The end wall of a robot's equipment tower needs a white outer sheet that leaves room for a service door and lets two fans blow. With y from the robot's centreline and z from the floor, the sheet covers y = ±400 from z = 402 to just under 1112; behind it stand 40 mm posts at y = ±380 with slots for M5 nuts, the door fills y = -370 to 364 and z = 404 to 870 flush with the sheet, and its two hinges fix to the post at y = 380 by M5 screws at z = 515, 545, 795 and 825. The fans, 120 mm square with holes on a 105 mm square, hang on the sheet, a 5 mm earth stud is pressed into it, the door weighs about 3 kg, and one sheet is needed a year.

The sheet is 3 mm 5052-H32, 800 x 708 mm, laser-cut and left flat, since the posts behind keep it straight.

The door's opening has 2 mm of gap at the sides and top and is open at the bottom. The sheet starts only 2 mm below the door, which is the gap itself, so no strip fits there. What stays beside the door is 28 and 34 mm wide, and it lies on the frame along its whole length.

Six screws at y = ±380 hold the sheet. The four hinge screws pass through it into the post's nuts, so the door hangs on the post and only clamps the sheet.

Above the door 238 mm is left. The fans go there at y = ±200, z = 960, each behind nine slots 6 mm wide. The slots keep fingers out and still open about 4,800 mm² a fan. The stud's 5 mm hole is between fan and edge, and its spot is left free of powder coat, or the paint would insulate it.

CAD program (build123d, mm):

```python
"""Right skin, drawn lying flat: x is the robot's y, y is the height z from the floor, and the outer face looks up."""

import math
from types import SimpleNamespace as Sizes
from build123d import *

CLEAR = {2: 2.4, 3: 3.4, 4: 4.5, 5: 5.5, 6: 6.6, 8: 9, 10: 11}  # ISO 273, medium
DECK_Z = 322
CAB_W = 800
SKIN = 3
GRID = 40
SILL_TOP = DECK_Z + 2 * GRID
TOWER_TOP = 1112
SIDE_Y = (CAB_W - GRID) / 2
DOOR_Y, DOOR_TOP, DOOR_GAP = (-370, 364), 870, 2  # in the tower's end
DOOR_HINGE = Sizes(w=50, t=6, holes=30, pin=5, nut=6.4, z=(530, 810))
RIGHT_STUD = (-300, 945)
FAN_HOLES = 105
FANS = ((-200, 960), (200, 960))


def outline(points, plane=Plane.XY, radius=0):
    """A face from its corners, which may be rounded."""
    face = Face(Wire.make_polygon([Vector(p) for p in points]))
    return plane * (face.fillet_2d(radius, face.vertices()) if radius else face)


def circles(points, d):
    """Round holes in a sketch."""
    with Locations(*points):
        Circle(d / 2, mode=Mode.SUBTRACT)


def window(x, y, radius):
    """A rounded opening in a sketch."""
    with Locations((sum(x) / 2, sum(y) / 2)):
        RectangleRounded(abs(x[1] - x[0]), abs(y[1] - y[0]), radius, mode=Mode.SUBTRACT)


def grid(centre, dx, dy):
    return [(centre[0] + sx * dx / 2, centre[1] + sy * dy / 2) for sx in (-1, 1) for sy in (-1, 1)]


SKIN_TOP = TOWER_TOP - 2
LEFT_SKIN_SCREWS, RIGHT_SKIN_SCREWS, WALL_SCREWS = ([(y, z) for y in (-SIDE_Y, SIDE_Y) for z in rows] for rows in ((470, 615), (470, 750, 1030), (725, 1030)))


def sheet_between(u, v):
    add(outline([(u[0], v[0]), (u[1], v[0]), (u[1], v[1]), (u[0], v[1])], radius=2))


def vent(middle):
    """Slots in a sketch, inside a fan's circle."""
    for k in range(-4, 5):
        with Locations((middle[0], middle[1] + 11 * k)):
            SlotOverall(2 * round(math.sqrt(56 ** 2 - (11 * k) ** 2)) - 4, 6, mode=Mode.SUBTRACT)


HINGE_Y = DOOR_Y[1] + DOOR_GAP / 2


def hinge_holes(side, middle=(0, 0)):
    """Those of the leaf on the door (-1) or on the post (1)."""
    return [(middle[0] + side * DOOR_HINGE.holes / 2, middle[1] + up * DOOR_HINGE.holes / 2) for up in (-1, 1)]


DOOR_SCREWS, JAMB_SCREWS = ([p for z in DOOR_HINGE.z for p in hinge_holes(side, (HINGE_Y, z))] for side in (-1, 1))

with BuildPart() as part:
    with BuildSketch():
        sheet_between((-CAB_W / 2, CAB_W / 2), (SILL_TOP, SKIN_TOP))
        window((DOOR_Y[0] - DOOR_GAP, DOOR_Y[1] + DOOR_GAP), (DECK_Z, DOOR_TOP + DOOR_GAP), 4)
        circles(RIGHT_SKIN_SCREWS + JAMB_SCREWS, CLEAR[5])
        circles([RIGHT_STUD], 5)
        for fan in FANS:
            vent(fan)
            circles(grid(fan, FAN_HOLES, FAN_HOLES), CLEAR[4])
    extrude(amount=SKIN)

result = part.part
```
